A drone's outrunner motor needs a part that joins its magnet-carrying ring to shaft and propeller, passes 40 N m at up to 2,000 rpm and lets cooling air through. From the motor's underside: the ring, 149 mm inside and 154 outside, ends at 43 and has three radial 2.5 mm pin holes at 41. The shaft's 18.03 mm seat reaches up to a shoulder at 52, and the upper bearing's inner ring ends at 32. A yoke stands at 52 on four M5 screws at ±13 by ±13 mm and lifts with 560 N. A fan cover with a 50.4 mm hole lies at 46, on four M3 screws on a 104 mm circle. The windings end at 35.5, and the housing's collar at 35 with a 30.4 mm bore. It works outdoors; 20,000 are needed yearly.

Air and torque share the space between hub and rim, so eight spokes bridge it and leave the rest open. They are 7 mm wide and 5.5 deep, which keeps them 5 mm above the windings. Each takes 40 N m / 8 / 0.071 m = 70 N at the rim. Even if the rim gave no support, that would be about 76 MPa at the hub, within what A380 bears.

Die casting forms spokes, rim and screw bosses at once, with draft. Turning then finishes the faces that must run true: an 18 mm bore for a 0.03 mm press on the shaft, the top at 52, and a spigot of 148.92 mm that centres the ring.

The hub's neck reaches down to the bearing through the collar. Bosses under the hub give the M5 screws 13 mm of metal. Four of the spokes carry the M3 threads, so the bell needs no extra bosses there.

The part in CadQuery (millimetres):

```python
"""Motor bell."""

import cadquery as cq

MOTOR_D = 154
MAIN_BEARING = (17, 35, 10)
BEARING_Z = (2, 22)
RING_BORE, RING_Z, RING_H = 149, 1, 42
RING_PIN_D, RING_PIN_L, RING_PIN_Z = 2.5, 6, 41
BELL_SEAT, BELL_TOP, HUB_TOP = 39, 46, 52
SPOKE_ENDS, SPOKE_W, SPOKE_H = (11, 72), 7, 5.5  # from the shaft's boss to the rim
LID_PCD = 104
YOKE_SCREWS = [(x, y) for x in (-13, 13) for y in (-13, 13)]

BASE_TOP = 35
BEARING_TOP = BEARING_Z[1] + MAIN_BEARING[2]
HUB_D = 49.4
HUB_BORE = 18
SPIGOT_D = RING_BORE - 0.08
STOCK = 0.4  # left on castings for machining


def turn(*corners):
    """Revolves a profile of (radius, distance along the axis)."""
    return cq.Workplane("XZ").polyline(corners).close().revolve(360, (0, 0, 0), (0, 1, 0))


r, seat = SPIGOT_D / 2, RING_Z + RING_H
rim = turn(
    (MOTOR_D / 2 - 6, BELL_SEAT),
    (r - 0.5, BELL_SEAT),
    (r, BELL_SEAT + 0.5),
    (r, seat),
    (MOTOR_D / 2, seat),
    (MOTOR_D / 2, BELL_TOP),
    (MOTOR_D / 2 - 6.2, BELL_TOP),
)

# the hub's flange keeps a narrow drafted band below its turned diameter
band_r = 25 - 0.1 * 0.3 / (HUB_TOP + STOCK - BELL_TOP)
hub = turn(
    (HUB_BORE / 2, BEARING_TOP),
    (11, BEARING_TOP),
    (11, BEARING_TOP + 0.4),
    (12.3, BASE_TOP),
    (12.6, BELL_TOP),
    (25, BELL_TOP),
    (band_r, BELL_TOP + 0.3),
    (HUB_D / 2, BELL_TOP + 0.3),
    (HUB_D / 2, HUB_TOP),
    (HUB_BORE / 2 + 0.6, HUB_TOP),
    (HUB_BORE / 2, HUB_TOP - 0.6),
)

spokes = (
    cq.Workplane("XY", origin=(0, 0, BELL_TOP))
    .polarArray(sum(SPOKE_ENDS) / 2, 0, 360, 8)
    .rect(SPOKE_ENDS[1] - SPOKE_ENDS[0], SPOKE_W)
    .extrude(-SPOKE_H, taper=2)
)
bosses = (
    cq.Workplane("XY", origin=(0, 0, BELL_TOP))
    .pushPoints(YOKE_SCREWS)
    .circle(9.4 / 2)
    .extrude(BELL_SEAT - BELL_TOP, taper=2)
)

# M5 for the yoke, M3 for the lid
yoke_holes = cq.Workplane("XY", origin=(0, 0, HUB_TOP)).pushPoints(YOKE_SCREWS).circle(5 / 2).extrude(-15)
lid_holes = (
    cq.Workplane("XY", origin=(0, 0, BELL_TOP + 1))
    .polarArray(LID_PCD / 2, 45, 360, 4)
    .circle(3 / 2)
    .extrude(-8)
)

bell = hub.union(spokes).union(rim).union(bosses).cut(yoke_holes).cut(lid_holes)

ring_pin = (
    cq.Workplane("YZ", origin=(MOTOR_D / 2, 0, RING_PIN_Z))
    .circle(RING_PIN_D / 2)
    .extrude(-(RING_PIN_L + 2))
)
for angle in (22.5, 142.5, 262.5):
    bell = bell.cut(ring_pin.rotate((0, 0, 0), (0, 0, 1), angle))

result = bell
```
